Each end of a carpet-brush roller turns on a short shaft, which this brief covers; all four ends of a machine share one design, so 1,200 are made a year. Distances run outward along the axis from the inner face of the bearing housing. Two 12 × 32 × 10 mm ball bearings fill 4 to 24 mm, behind a 26 mm opening in the housing. The roller's 16.2 mm socket runs from −6 to −40.3 mm, with a cross slot at its mouth, 4.3 mm wide, 30 mm long and 11 mm deep. At the driven end a toothed pulley with a 12.02 mm bore sits from 31.3 to 59.5 mm, with its M5 set screw at 54 mm. The belt pulls sideways with up to 600 N at 40 mm, and the torque peaks at 6 N m at 1,455 rpm. The roller must pull off by hand. Carpet threads and dust surround the shaft.

The belt's pull outside the bearings sets the strength. From the outer bearing's middle it has a lever of 21 mm, so 600 N gives 12.6 N m, or 74 MPa on a 12 mm shaft. C45 carries that easily.

The stub is turned in two set-ups, 99 mm long. Its outer part is 12.01 mm, a light press in the bearings. The inner part is 16 mm. It slides into the roller's socket, and its shoulder touches only the bearing's inner ring.

Torque passes through a 4 mm cross pin at −14 mm, which drops into the roller's slot. The roller can then be drawn off without tools.

Threads would wind their way into the bearing, so a 28 mm disc is turned on in one piece. It covers the 26 mm opening with a 0.3 mm gap. A drilled dimple at 54 mm takes the pulley's set screw, so the pulley can't creep.

The model, in build123d:

```python
"""Roller stub. z runs outward along the axis from the roller's middle; the housing's inner face, the brief's zero, lies at z = 214."""

import math
from build123d import *

def V(p):
    return Vector(*p)


def corners(points, radius=0, grow=0):
    """The corners (point, radius) of a polygon, anticlockwise, grown or shrunk all round."""
    given = list(zip(points, radius if isinstance(radius, (list, tuple)) else [radius] * len(points)))
    if sum(a[0] * b[1] - a[1] * b[0] for a, b in zip(points, points[1:] + points[:1])) < 0:
        given.reverse()
    moved = []
    for k, (p, r) in enumerate(given):
        a, b = (V(p) - V(given[k - 1][0])).normalized(), (V(given[(k + 1) % len(given)][0]) - V(p)).normalized()
        q = V(p) + (a + b).cross(Vector(0, 0, grow / (1 + a.dot(b))))
        moved.append(((q.X, q.Y), max(r + math.copysign(1, a.cross(b).Z) * grow, 0) if r else 0))
    return moved


def outline(points, radius=0, grow=0, plane=Plane.XY):
    """A sketch of a polygon with rounded corners (one radius, or one for each)."""
    moved = corners(points, radius, grow)
    with BuildSketch(plane) as s:
        Polygon(*[p for p, r in moved], align=None)
        for p, r in moved:
            if r:
                fillet(s.vertices().sort_by_distance((*p, 0))[0], r)
    return s.sketch


FOOT = (Align.CENTER, Align.CENTER, Align.MIN)
ALONG_X = Rot(0, 90, 0)


def blind_holes(places, d, depth):
    """Drilled holes; the drill's point goes on past depth."""
    for place in places:
        add(place * turned([(0, 0), (d, 0), (d, -depth), (0, -depth - 0.3 * d)]), mode=Mode.SUBTRACT)


def rod(d, z0, z1, at=Location(), mode=Mode.ADD):
    with Locations(at * Pos(0, 0, z0)):
        Cylinder(d / 2, z1 - z0, align=FOOT, mode=mode)


def turned(profile):
    """A body of revolution about z, from its (diameter, z) corners."""
    with BuildPart() as p:
        revolve(outline([(d / 2, z) for d, z in profile], plane=Plane.XZ), Axis.Z)
    return p.part


BEARINGS = {"6004": (20, 27, 42, 12), "6201": (12, 18.4, 32, 10)}      # bore, inner ring, outside, width
DECK_X = 238
BELT_X = 246.5
BLOCK_T = 24
STUB_TIP = 273
ROLLER_SEAT = 12.01
BLOCK_X, BEARING_X = DECK_X - BLOCK_T, DECK_X - 2 * BEARINGS["6201"][3]          # two bearings side by side take the belt's overhung pull
CUP_X, STUB_START = BLOCK_X - 6, BLOCK_X - 40
SET_SCREW, DIMPLE = Pos(0, 0, 21.5) * Rot(0, -90, 0) * Pos(0, 0, 12), (5.2, 1.6)      # the tip of the pulley's set screw stands 2 mm deep in the stub
STUB_DIMPLE = Pos(0, 0, BELT_X) * SET_SCREW * Pos(0, 0, ROLLER_SEAT / 2 - 12)
DRIVE_PIN_X, FLINGER_D, FLINGER_X = CUP_X - 8, 28, (BLOCK_X - 3.3, BLOCK_X - 0.3)       # the flinger keeps threads and dust from the bearing

with BuildPart() as p:
    add(turned([(0, STUB_START), (15, STUB_START), (16, STUB_START + 0.5), (16, FLINGER_X[0]), *[(FLINGER_D, x) for x in FLINGER_X], (16, FLINGER_X[1]),
                (16, BEARING_X), (ROLLER_SEAT, BEARING_X), (ROLLER_SEAT, STUB_TIP - 0.5), (11, STUB_TIP), (0, STUB_TIP)]))
    rod(4, -10, 10, Pos(0, 0, DRIVE_PIN_X) * ALONG_X, Mode.SUBTRACT)
    blind_holes([STUB_DIMPLE], *DIMPLE)

result = p.part
```
